Four people lift a 176 kg camera dolly over steps, one at each wheel arm. Each arm needs a handle at its outer end.

Datum: the vertical steering axis near the arm's end, and the arm's centre line.

- The arm is 80 mm wide, with a round nose of 40 mm radius about the axis, and 72 mm high.
- Its side walls are 14 mm thick from 40 to 130 mm behind the axis, and may be tapped.
- A deck lies on the arm's top face; a chain runs in its lowest 22 mm.
- The grip must face 45 degrees off the centre line, to the left on two arms and to the right on the others.
- At least 40 mm clear for a gloved hand.
- Stay within 150 mm of the axis sideways, for doorways.
- Load: a quarter of the mass, doubled for a jerk, 863 N upward.
- 160 a year.

A closed loop bolted to both sides of the arm gives a grip with no free end. It is flat and symmetrical top to bottom, so one piece turned over serves left and right arms.

It is routed from 20 mm 6061 plate, with an 18 mm wide bar and all long edges rounded 4 mm for the hand. The inside stands 44 mm off the arm's side and about 59 mm off its nose at the corner. The outer corner reaches 117 mm from the steering axis.

Two M6 screws a side, 60 and 80 mm behind the axis, sit in counterbores so that nothing catches a hand. If one leg took the whole jerk, 863 N × 136 mm = 117 N·m on about 980 mm³ at the screw hole gives 120 MPa, against 276 MPa yield. The inside is 80.1 mm wide, so it slips over the arm.

CAD program (build123d, mm):

```python
"""Carrying loop. Goes round the arm's nose, with the origin on the steering axis, at half the plate's thickness; turned over, it serves the other hand."""

from build123d import *

ARM_W = 80
LOOP_T = 20
LOOP_BAR = 18
LOOP_REACH = 102
LOOP_BOLTS = (-80, -60)
CLEAR = {3: 3.4, 4: 4.5, 5: 5.5, 6: 6.6, 8: 9, 10: 11}
COUNTERBORE = {4: 8, 5: 9.5, 6: 11, 8: 15, 10: 18}
UP = (0, 0, 1)
DOWN = (0, 0, -1)
FOOT = (Align.CENTER, Align.CENTER, Align.MIN)
CUT, BOTH = Mode.SUBTRACT, (-1, 1)


def facing(point, way):
    """A place whose z axis points along way."""
    return Plane(point, z_dir=way).location


def pegs(points, d, length, way=UP, mode=Mode.ADD):
    with Locations(*[facing(p, way) for p in points]):
        Cylinder(d / 2, length, align=FOOT, mode=mode)


def holes(points, d, depth, way=DOWN):
    pegs(points, d, depth, way, CUT)


def counterbored(points, m, seat, through, way=DOWN):
    holes(points, CLEAR[m], through, way)
    holes(points, COUNTERBORE[m], seat, way)


def outline(points, plane=Plane.XY):
    """A sketch through points (u, v); a third number rounds that corner."""
    with BuildSketch(plane) as sketch:
        with BuildLine():
            Polyline(*[p[:2] for p in points], close=True)
        make_face()
        for u, v, r in [p for p in points if len(p) > 2]:
            fillet(sketch.vertices().sort_by_distance((u, v, 0))[0], r)
    return sketch.sketch


def slab(points, z0, z1, plane=Plane.XY, mode=Mode.ADD):
    extrude(outline(points, plane.offset(z0)), z1 - z0, dir=plane.z_dir, mode=mode)


side, tail, far, bar = ARM_W / 2 + 0.05, LOOP_BOLTS[0] - 15, LOOP_REACH, LOOP_BAR
outer = [(tail, -side - bar, 7), (36, -side - bar, 58), (far, 8, 60), (far, far, 66), (-40, far, 35), (-40, side + bar, 7), (tail, side + bar, 7)]
inner = [(tail, side, 7), (bar - 40, side, 7), (bar - 40, far - bar, 17), (far - bar, far - bar, 48), (far - bar, 15.5, 42), (28.5, -side, 40), (tail, -side, 7)]
with BuildPart() as part:
    slab(outer + inner, -LOOP_T / 2, LOOP_T / 2)
    fillet(part.edges().group_by(Axis.Z)[0] + part.edges().group_by(Axis.Z)[-1], 4)
    for s in BOTH:
        counterbored([(x, s * (side + bar), 0) for x in LOOP_BOLTS], 6, 6.5, bar, (0, -s, 0))

result = part.part
```
